- Threaded anchor that holds the grip post in the handwheel of a vacuum valve.
- Handwheel: pressed in phenolic. Datum is the wheel's top face, 24 mm from its axis. There the wheel is 14 mm thick and ends in a round boss of 16 mm. The anchor ends flush with the datum.
- Grip post: M5 x 0.8, square to the datum, threaded from 1.5 to 7.5 mm below it, with a 0.5 mm tip chamfer. Its 8 mm shoulder is tightened onto this part's face.
- Load: up to 200 N sideways on the grip, taken 27 mm above the datum.
- Room air; the drive housing below reaches about 130 °C when the valve is baked.
- 800 a year.

The sideways push on the grip becomes a pull on this thread. Tilting about the edge of the 8 mm shoulder, the post pulls with 200 × 27/4 = 1,350 N. Over 5.5 mm of full M5 thread that is 1,350/(π × 5 × 5.5/2) = 31 MPa in shear, which brass C360 carries easily. The wheel is pressed round it, so it is turned from bar with a knurl, not drawn, for the phenolic to grip, tapped and parted off.

The outside is 10 mm, so the whole shoulder lands on brass, and 3 mm of phenolic is left around it in the boss. At 12 mm long it leaves 2 mm of phenolic beneath.

The hole is blind, because an open end would let phenolic into the thread during pressing. It is 10.2 mm deep, 2.7 mm more than the post needs, and a 1.8 mm floor closes it.

The model, in FreeCAD:

```python
"""Post bush."""

import FreeCAD as App
import Part
from FreeCAD import Vector

INSERT_D = 10
INSERT_L = 12
INSERT_DEEP = 10.2
POST_M = 5

piece = Part.makeCylinder(INSERT_D / 2, INSERT_L, Vector(0, 0, -INSERT_L))
piece = piece.cut(Part.makeCylinder(POST_M / 2, INSERT_DEEP, Vector(0, 0, -INSERT_DEEP)))

result = piece
Part.show(result)
```
